- Job: hold a trailer's tipping bin down on its drawbar, let go when pulled forward by hand or rope, and catch again by itself when the bin is lowered.
- Datum: pivot centre; the mower is ahead.
- Pivot: 14 mm spigot, with 6.9 mm between its side faces.
- Drawbar top: from 24 to 27 above, with an 8 mm slot from 66 ahead to 2 behind. Its underside is solid from 49 behind.
- Bin's foot: 4 thick, lying on the drawbar from 8.5 ahead to 16.5 behind. It can lift with 860 N.
- Bin's front edge: 11 ahead, 210 above.
- Spring: anchored 73 ahead, 27 above; 60 long when free, about 1.9 N/mm.
- Release: under 50 N by gloved hand, with about 34 degrees of swing.
- Mud and rain. 3,000 a year.

A flat plate can do all of this, so the lever is 6 mm S355, laser cut, tumbled for the hand's sake and powder coated. The pivot hole is 14.5 mm.

A notch in the rear edge reaches over the foot. Its roof is an arc about the pivot, so the foot's lift passes through the pivot and doesn't open it. The neck beside the notch is about 12 mm wide; 860 N at the hook's tip gives about 150 MPa there.

The lever leans 16 degrees forward. That keeps the handle ahead of the bin, and the slanted rear edge lets the descending foot push it aside. The handle reaches 185 mm from the pivot, so the spring asks only 5 to 9 N at its tip. A 10 mm hole near the top takes a rope.

The spring's eye is on an ear at the tail. A tooth stops the lever at the slot's rear end, and a spur meets the drawbar's solid underside after 34 degrees.

The part in CadQuery (millimetres):

```python
"""Latch lever. Lies flat about its pivot, handle along y. The notch's roof is an arc about the pivot, so that a lifting load cannot open it."""

from math import atan2, degrees, hypot
import cadquery as cq

END_SCREW_X = 500
STAND_T = 4
STAND_W = 25
BAR_T = 3
BAR_TOP = 22
PIVOT_X = -504
PIVOT_Z = -5
LEVER_T, LEVER_W, LEVER_L, LEVER_CROWN, LEVER_LEAN, LEVER_SWING = 6, 31, 185, 4, 16, 34
ROPE_HOLE, ROPE_AT = 10, 164
NOTCH_PLAY = 1.5
NOTCH_ROOM = 2.5
TOOTH_AT, TOOTH_DROP = 2, 1  # at rest a tooth on the lever meets the slot's rear end
SPUR_AT, SPUR_W = 56, 14  # when it is pulled, its spur meets the drawbar's top from below
LEVER_HOLE = 14.5
EYE, EYE_AT, EAR_R = 6, (-26, -20), 7  # the spring's eye in the lever's tail

PULLED = LEVER_LEAN + LEVER_SWING

foot_x, foot_z = -END_SCREW_X - STAND_W / 2 - PIVOT_X, BAR_TOP - PIVOT_Z
notch = (
    cq.Workplane("XY")
    .polyline([
        (foot_x - NOTCH_ROOM, 2 * foot_z),
        (foot_x - NOTCH_ROOM, foot_z - TOOTH_DROP),
        (TOOTH_AT, foot_z - TOOTH_DROP),
        (TOOTH_AT, 0),
        (LEVER_W, 0),
        (LEVER_W, 2 * foot_z),
    ])
    .close()
    .extrude(LEVER_T, both=True)
    .intersect(cq.Workplane("XY").circle(hypot(foot_x, foot_z + STAND_T) + NOTCH_PLAY).extrude(LEVER_T, both=True))
    # below its tooth the lever swings under the drawbar's top
    .cut(cq.Workplane("XY").circle(foot_z - BAR_T - NOTCH_PLAY).extrude(2 * LEVER_T, both=True))
    .edges("|Z").edges("<X").fillet(1.5)
    .rotate((0, 0, 0), (0, 0, 1), -LEVER_LEAN)
)

ear = (
    cq.Workplane("XY")
    .center(EYE_AT[0] / 2, EYE_AT[1])
    .slot2D(-EYE_AT[0] + 2 * EAR_R, 2 * EAR_R)
    .extrude(LEVER_T / 2, both=True)
)

spur_z = foot_z - BAR_T - SPUR_W / 2
spur_l = hypot(SPUR_AT, spur_z)
spur = (
    cq.Workplane("XY")
    .center(spur_l / 2, 0)
    .slot2D(spur_l + SPUR_W, SPUR_W)
    .extrude(LEVER_T / 2, both=True)
    .rotate((0, 0, 0), (0, 0, 1), degrees(atan2(spur_z, SPUR_AT)) - PULLED)
)

lever = (
    cq.Workplane("XY")
    .moveTo(-LEVER_W / 2, LEVER_L - LEVER_CROWN)
    .lineTo(-LEVER_W / 2, EYE_AT[1] - EAR_R)
    .lineTo(LEVER_W / 2, EYE_AT[1] - EAR_R)
    .lineTo(LEVER_W / 2, LEVER_L - LEVER_CROWN)
    .threePointArc((0, LEVER_L), (-LEVER_W / 2, LEVER_L - LEVER_CROWN))
    .close()
    .extrude(LEVER_T / 2, both=True)
    .edges("|Z").edges(">X or >Y").fillet(2)
    .union(ear)
    .cut(notch)
    .union(spur)
)

for at, d in (((0, 0), LEVER_HOLE), ((0, ROPE_AT), ROPE_HOLE), (EYE_AT, EYE)):
    lever = lever.cut(cq.Workplane("XY").center(*at).circle(d / 2).extrude(LEVER_T, both=True))

result = lever
```
